An electronics box sits across two parallel rails on top of a robot. It needs a foot under each end that can be unscrewed from above without opening the box.

Positions in mm from the box's centre, x along the rails:
- Rails: 20 wide, centred at y = ±20.5, with M5 nuts that slide in a slot along the top.
- Box: 135 wide. Its end reaches x = 118, and M3 threads point down at x = 111, y = ±48.
- Screw heads under the box must not meet the rails.
- Box and contents: about 1.5 kg. Allow for 10 g of shock in any direction, or 74 N a foot.
- Rain and mud.
- 40 a year; keep it cheap and low.

Since the rail screws must be reached from above, they have to stand outside the box. I place them at x = 136, which leaves room for a 10 mm washer beside the box's end at 118. The M3 screws at y = ±48 come up from below, outside the rails, so their heads hang free.

Joining these four points gives a flat trapezium with an 8 mm margin round the hole centres. It needs no bends, so it is simply laser-cut from 5052 sheet.

Under a downward shock the foot lies on the rails and hardly bends. An upward one is worse: 74 N × 25 mm = 1.85 N m at the rail screws. There the foot is 65 mm wide less two 5.5 mm holes. At 2 mm thickness that gives about 50 MPa, well below the sheet's yield, and it raises the box by only 2 mm.

CAD program (build123d, mm):

```python
"""Box foot. Lies under one end of the box, and is screwed to the rails outside it."""

from dataclasses import dataclass
from build123d import *

PITCH = {3: 0.5, 4: 0.7, 5: 0.8}
CLEAR = {3: 3.4, 4: 4.5, 5: 5.5}
SINK = {3: 6.72, 4: 8.96, 5: 11.2}  # ISO 10642
REAMING = 0.2
RAIL_Y = 20.5
BOX_LENGTH = 234
BOX_END_T = 12
BOX_RAIL_SCREW_X = 136
BOX_FLOOR_SCREW_Y = 48
BOX_FOOT_T, BOX_FOOT_EDGE = 2, 8
UP = (0, 0, 1)
DOWN = (0, 0, -1)
MAX_Z = (Align.CENTER, Align.CENTER, Align.MAX)


@dataclass
class Holes:
    """Like holes that open on faces which look along normal. kind: drill, ream, bore or tap; depth is that of the full size."""

    name: str
    kind: str
    d: float
    depth: float
    normal: tuple
    points: list
    through: bool = False
    sink: float = 0
    pitch: float = 0

    def __post_init__(self):
        self.pitch = self.pitch or (PITCH[self.d] if self.kind == "tap" else 0)
        self.core = round(self.d - REAMING, 1) if self.kind == "ream" else self.d - self.pitch
        self.core_depth = self.depth + (0 if self.through else 1 if self.kind == "ream" else 2 * self.pitch)
        self.places = [Location(Plane(point, z_dir=self.normal)) for point in self.points]


def clear(name, screw, depth, normal, points, sunk=False):
    return Holes(name, "drill", CLEAR[screw], depth, normal, points, True, SINK[screw] if sunk else 0)


def cut_holes(sets):
    for holes in sets.values():
        with Locations(*holes.places):
            Cylinder(holes.d / 2, holes.depth, align=MAX_Z, mode=Mode.SUBTRACT)
            if holes.core_depth > holes.depth:
                Cylinder(holes.core / 2, holes.core_depth, align=MAX_Z, mode=Mode.SUBTRACT)
            if holes.sink:
                Cone(holes.d / 2, holes.sink / 2, (holes.sink - holes.d) / 2, align=MAX_Z, mode=Mode.SUBTRACT)


def table(*sets):
    return {holes.name: holes for holes in sets}


def at(z, points):
    return [(x, y, z) for x, y in points]


RAIL_SCREWS = [(0, -RAIL_Y), (0, RAIL_Y)]
BOX_END_X = (BOX_LENGTH - BOX_END_T) / 2
BOX_FOOT_HOLES = table(
    clear("rail screws", 5, BOX_FOOT_T, UP, at(BOX_FOOT_T, [(BOX_RAIL_SCREW_X, y) for _, y in RAIL_SCREWS])),
    clear("end screws", 3, BOX_FOOT_T, DOWN, at(0, [(BOX_END_X, j * BOX_FLOOR_SCREW_Y) for j in (-1, 1)])),
)

with BuildPart() as foot:
    with BuildSketch():
        Polygon((BOX_END_X, -BOX_FLOOR_SCREW_Y), (BOX_RAIL_SCREW_X, -RAIL_Y), (BOX_RAIL_SCREW_X, RAIL_Y), (BOX_END_X, BOX_FLOOR_SCREW_Y), align=None)
        offset(amount=BOX_FOOT_EDGE)
    extrude(amount=BOX_FOOT_T)
    cut_holes(BOX_FOOT_HOLES)

result = foot.part
```
